In a universal joint, a steel cross rocks on needle bearings round a hardened race. Something must keep the cross centred on the race, and keep the race from falling out before the joint is pinned.

- The race is 19.99 mm in diameter and 38.1 mm long. The cross is 34 mm wide between its flats. Total end play should be 0.1 mm.
- The needle bearings' seats open on the flats with a chamfer up to 27 mm in diameter.
- Cross, race and these parts must pass together through a 50 mm bore, with the race lying across it.
- A fork slides over the race's ends, so nothing may stand out past them.
- A 16.99 mm pin then slides by hand through fork and race, whose bore is 17 mm.
- Side load is about 0.2 kN, from the leg's own weight, with slow rocking in grease.
- Two go in each joint; 720 a year.

Slow rocking against steel under a light load suits a plain bronze face, so each end of the race gets a phosphor bronze washer.

Thickness comes from the play: (38.1 - 34 - 0.1) / 2 = 2 mm. The washer is pressed on flush with the race's end. Its bore is 19.95 mm, 0.04 mm under the race, so it stays put and makes the race captive.

On the race as drawn, with its plain 17 mm bore, this press jams the pin. It squeezes the race's 1.5 mm wall with about 38 MPa, which narrows the bore under each washer by 2 × 38 × 20² × 17 / (210 000 × (20² - 17²)) = 0.02 mm, and the pin has only 0.01 mm of play. A press under 0.018 mm would spare the pin, but two diameters made to IT6 can vary by 0.026 mm together. So the washer keeps its firm press, and before the parts are made, the race's drawing must open the bore to 17.1 mm for 4 mm from each end. Squeezed by 0.02 mm, it still measures 17.08 mm there, and the 16.99 mm pin slides through.

The 50 mm bore limits the outside. At 32 mm diameter, with 0.5 mm chamfers, the washer's far corner lies √(19.05² + 15.5²) = 24.6 mm from the middle, just inside the 25 mm radius. A rubbing ring from 27 to 31 mm diameter remains, about 180 mm². At 0.2 kN that is 1.1 MPa.

It is turned and bored in one chucking, so the bore is true to the outside, and then faced to thickness.

CAD program (build123d, mm):

```python
"""Thrust washer."""

from math import dist
from build123d import *

LEAD_IN = 0.5
JOURNAL_PLAY = 0.01  # g6: a journal that only rocks is this much smaller, so that its bearing slides on by hand
NEEDLE = (20, 26, 16)
RACE_D, RACE_EDGE = NEEDLE[0] - JOURNAL_PLAY, 0.3  # the needles run on it
WASHER_D = 32
WASHER_T = 2
WASHER_PRESS = 0.04  # narrows the race's bore by 0.02: the race needs a relief of 17.1, 4 deep, at each end for the pin


def chamfered(corners):
    """The line through corners (d, z) or (d, z, chamfer); the first and the last only give directions."""
    line = []
    for before, (d, z, *size), after in zip(corners, corners[1:], corners[2:]):
        for other in (before, after) if size else ():
            part = size[0] / dist((d / 2, z), (other[0] / 2, other[1]))
            line.append((d + (other[0] - d) * part, z + (other[1] - z) * part))
        line += [] if size else [(d, z)]
    return line


def outside(*corners):
    return chamfered([(0, corners[0][1]), *corners, (0, corners[-1][1])])


def inside(*corners):
    return chamfered([(2 * corners[0][0], corners[0][1]), *corners, (2 * corners[-1][0], corners[-1][1])])


def disc(d, z0, z1, edge=LEAD_IN):
    return outside((d, z0, edge), (d, z1, edge))


def bore(d, z0, z1, edge=LEAD_IN):
    return inside((d, z0, edge), (d, z1, edge))


WASHER_OUTSIDE, WASHER_INSIDE = disc(WASHER_D, 0, WASHER_T), bore(RACE_D - WASHER_PRESS, 0, WASHER_T, RACE_EDGE)


def half_section(line):
    """The face between a line of (diameter, z) and the axis, to be revolved."""
    with BuildSketch(Plane.XZ) as section:
        Polygon((0, line[0][1]), *[(d / 2, z) for d, z in line], (0, line[-1][1]), align=None)
    return section.sketch


def turn(outer, inner=None):
    revolve(half_section(outer), Axis.Z)
    if inner:
        revolve(half_section(inner), Axis.Z, mode=Mode.SUBTRACT)


with BuildPart() as washer:
    turn(WASHER_OUTSIDE, WASHER_INSIDE)

result = washer.part
```
